A gear room on the side of a robot's wrist is closed by a screwed aluminium cover. The joint between cover and iron head has to hold oil in and hosed water out.

- Both faces have the outline of a belt round two circles: radius 62 at the origin and radius 50 at (70, 0).
- The room in the head is a belt round circles of radius 40 at the same centres. The cover's pocket has radius 39.
- Six M4 screws at (−45, ±26), (12, ±52) and (98.9, ±34.5).
- Both faces are milled flat.
- The cover comes off for service, and dealers should be able to refit it without liquid sealant.
- Nothing may hang into the gear room.

Make 300 a year, plus spares.

Refitting without liquid sealant calls for a loose flat gasket, and NBR sheet stands gear oil. It is cut to the outline of the two faces, which needs no mould.

The sheet is 1 mm thick and is squeezed to 0.8. On milled faces that is enough to fill the tool marks, and thin rubber creeps out less under the screws than thick rubber would.

The opening follows the head's room at radius 40, so no edge hangs into it. The land is narrowest round the small end, 50 − 40 = 10 mm. The 4.5 mm screw holes stand in the middle of it there, with 2.75 mm of rubber on each side.

The model, in FreeCAD:

```python
"""Cover gasket."""

import math

import FreeCAD as App
import Part
from FreeCAD import Vector

CLEAR = {3: 3.4, 4: 4.5, 5: 5.5, 6: 6.6, 8: 9, 10: 11, 12: 13.5, 16: 17.5}
CROSS_X = 70
SIDE_CASE = [(0, 0, 62), (CROSS_X, 0, 50)]
COVER_GASKET = 1


def polar(r, angles, centre=(0, 0)):
    return [(centre[0] + r * math.cos(math.radians(a)), centre[1] + r * math.sin(math.radians(a))) for a in angles]


def mirrored(points):
    return [(u, v * side) for u, v in points for side in (1, -1)]


def belt(circles):
    """The face inside a belt laid anticlockwise round circles (u, v, radius)."""
    normals, edges = [], []
    for (u, v, r), (u2, v2, r2) in zip(circles, circles[1:] + circles[:1]):
        normals.append(math.atan2(v2 - v, u2 - u) - math.acos((r - r2) / math.hypot(u2 - u, v2 - v)))

    def rim(c, a):
        return Vector(c[0] + c[2] * math.cos(a), c[1] + c[2] * math.sin(a), 0)

    for k, c in enumerate(circles):
        start, end = normals[k - 1], normals[k]
        sweep = (end - start) % math.tau
        edges.append(Part.Arc(rim(c, start), rim(c, start + sweep / 2), rim(c, end)).toShape())
        edges.append(Part.LineSegment(rim(c, end), rim(circles[(k + 1) % len(circles)], end)).toShape())
    return Part.Face(Part.Wire(edges))


COVER_SCREWS = polar(52, [150, 210]) + mirrored([(12, 52)]) + polar(45, [50, -50], (CROSS_X, 0))


def make_cover_gasket():
    thickness = Vector(0, 0, COVER_GASKET)
    gasket = belt(SIDE_CASE).extrude(thickness)
    opening = belt([(0, 0, 40), (CROSS_X, 0, 40)]).extrude(thickness)
    holes = [Part.makeCylinder(CLEAR[4] / 2, COVER_GASKET, Vector(u, v, 0)) for u, v in COVER_SCREWS]
    return gasket.cut([opening] + holes)


result = make_cover_gasket()
Part.show(result)
```
